This gear takes a skate's drive from an idler and turns a countershaft 25/49 as fast, with up to 891 N m on the shaft. The idler has 25 teeth of module 2.5, and its axis is 92.5 mm away. Along the shaft, the gear sits against a bearing's 50 mm inner ring, whose outer ring stands still and is flush with it. From that face, the shaft's involute spline (46 teeth, module 1, 48 mm over the tips) runs from 13.5 to 29.5 mm, a clamping spacer of 51 mm diameter begins at 30 mm, and a fixed bracket begins at 34 mm. The deck is 65 mm above the axis and a sheet cover 66 mm below it. Quantity: 400 a year, running in grease.

The ratio and the centre distance give 49 teeth of module 2.5, which is 127.5 mm over the tips. That leaves about 1.3 mm to the deck and 2 mm to the cover, so the room is used up.

At 891 N m the tooth force is 891/0.06125 = 14.5 kN. On a 32 mm face the root sees 14,500/(32 × 2.5 × 0.41) = 440 MPa, which calls for case-hardened 16MnCr5. The blank is turned, broached, and then hobbed on its own spline, so that the teeth run true to the bore.

The body is 33 mm long and ends 1 mm short of the bracket. A 62 mm hub stands 1 mm proud on the bearing's side. It bears on the inner ring and keeps the web off the standing outer ring. On the other side the spacer sits in a recess, 54 mm across and 3 mm deep, so the teeth keep their full width. The spline's 46 flanks share the torque at about 29 MPa.

The part in build123d (millimetres):

```python
"""Transfer gear."""

from collections import namedtuple
from math import acos, atan2, cos, hypot, pi, radians, sin, tan
from build123d import *

WALL_T = 20
INNER_X = 182
BRACKET_X = 126
WALL_FACE, BRACKET_FACE = INNER_X + WALL_T, BRACKET_X + WALL_T
Teeth = namedtuple("Teeth", "count module shift topping angle backlash", defaults=(0, 0, 20, 0.2))
DRIVE_TEETH, IDLER_TEETH, TRANSFER_TEETH = (Teeth(count, 2.5) for count in (21, 25, 49))
SHAFT_SPLINE = Teeth(46, 1, backlash=0.04)  # full-depth involute spline
GEAR_GAP = 1
TRANSFER_W = 32
SPLINE_LEAD_IN = 1.5
HUB_R = 1
TRANSFER_X = BRACKET_FACE + GEAR_GAP
WALL_BEARING = (50, 90, 20)
WALL_LIP = 2
SPACER_RECESS_D, SPACER_RECESS = 54, 3  # the shaft spacer is let into the transfer gear
WALL_BEARING_X = WALL_FACE - WALL_LIP - WALL_BEARING[2]
TRANSFER_HUB_D, TRANSFER_L = 62, WALL_BEARING_X - TRANSFER_X


def disc(d, z0, z1, at=(0, 0), mode=Mode.ADD):
    """A cylinder along z, added to or cut from the piece that is being built."""
    with Locations((*at, (z0 + z1) / 2)):
        Cylinder(d / 2, abs(z1 - z0), mode=mode)


def bore(d, z0, z1, *places):
    for at in places or [(0, 0)]:
        disc(d, z0, z1, at, Mode.SUBTRACT)


def rims(part, d, *zs):
    """The round edges of diameter d at these heights."""
    return [e for e in part.edges().filter_by(GeomType.CIRCLE) if abs(2 * e.radius - d) < 1e-3 and any(abs(e.arc_center.Z - z) < 1e-3 for z in zs)]


def outline(points, plane=Plane.XY, radius=0):
    with BuildSketch(plane) as sketch:
        Polygon(*points, align=None)
        if radius:
            fillet(sketch.vertices(), radius)
    return sketch.sketch


def polar(r, angle):
    return r * cos(angle), r * sin(angle)


def tip_d(teeth):
    return teeth.module * (teeth.count + 2 + 2 * teeth.shift) - teeth.topping


def half_tooth(teeth, r):
    """The angle from the middle of a tooth to its involute flank at radius r."""
    pitch_r, slope = teeth.module * teeth.count / 2, radians(teeth.angle)
    involute = lambda radius: tan(angle := acos(pitch_r * cos(slope) / radius)) - angle
    return (teeth.module * (pi / 2 + 2 * teeth.shift * tan(slope)) - teeth.backlash) / (2 * pitch_r) + involute(pitch_r) - involute(r)


def gear_sketch(teeth, z):
    """Involute spur teeth, the first one on +x, with the root fillet that the rounded tip of the hob leaves."""
    module, slope, gap = teeth.module, radians(teeth.angle), pi / teeth.count
    pitch_r, tip_r, hob_r = module * teeth.count / 2, tip_d(teeth) / 2, module * {20: 0.2, 30: 0.08}[teeth.angle]
    sunk = (1.25 - teeth.shift) * module - hob_r
    land = (pi * module / 2 + teeth.backlash) / 2 - (1.25 * module - hob_r) * tan(slope) - hob_r / cos(slope)
    side = []
    for normal in (slope + (pi / 2 - slope) * share for share in (1, 0.7, 0.45, 0.28, 0.16, 0.07, 0)):
        x, y = sunk / tan(normal) + hob_r * cos(normal), pitch_r - sunk - hob_r * sin(normal)
        side.append((hypot(x, y), gap - atan2(x, y) - (land - sunk / tan(normal)) / pitch_r))
    (root_r, foot), form_r = side[0], side[-1][0]
    side += [(r, half_tooth(teeth, r)) for r in (form_r + (tip_r - form_r) * share for share in (0.1, 0.25, 0.45, 0.7, 1))]
    crest = side[-1][1]
    with BuildSketch(Plane.XY.offset(z)) as sketch:
        with BuildLine():
            for turn in (2 * gap * k for k in range(teeth.count)):
                for hand in (-1, 1):
                    Spline(*(polar(r, turn + hand * angle) for r, angle in side))
                RadiusArc(polar(tip_r, turn - crest), polar(tip_r, turn + crest), -tip_r)
                RadiusArc(polar(root_r, turn + foot), polar(root_r, turn + 2 * gap - foot), -root_r)
        make_face()
    return sketch.sketch


def spline_bore_d(spline):
    return tip_d(spline) - {20: 3.6, 30: 1.8}[spline.angle] * spline.module


def spline_broach(spline):
    """Outline of the broach that cuts a hub for this spline: the same flanks without play, and room over the tips."""
    inner_r, outer_r, exact = spline_bore_d(spline) / 2 - 0.1, tip_d(spline) / 2 + 0.15, spline._replace(backlash=0)
    flank = [(r, half_tooth(exact, r)) for r in (inner_r, (inner_r + outer_r) / 2, outer_r)]
    return [polar(r, 2 * pi * k / spline.count + hand * angle) for k in range(spline.count) for hand in (-1, 1) for r, angle in flank[::-hand]]


def splined_bore(part, spline, length):
    bore(spline_bore_d(spline), 0, length)
    chamfer(rims(part, spline_bore_d(spline), 0, length), SPLINE_LEAD_IN)
    extrude(outline(spline_broach(spline)), length, dir=(0, 0, 1), mode=Mode.SUBTRACT)


with BuildPart() as part:
    extrude(gear_sketch(TRANSFER_TEETH, TRANSFER_L - TRANSFER_W), TRANSFER_W)
    disc(TRANSFER_HUB_D, 0, TRANSFER_L)
    bore(SPACER_RECESS_D, TRANSFER_L - SPACER_RECESS, TRANSFER_L)
    fillet(rims(part, SPACER_RECESS_D, TRANSFER_L - SPACER_RECESS), HUB_R)
    splined_bore(part, SHAFT_SPLINE, TRANSFER_L - SPACER_RECESS)

result = part.part
```
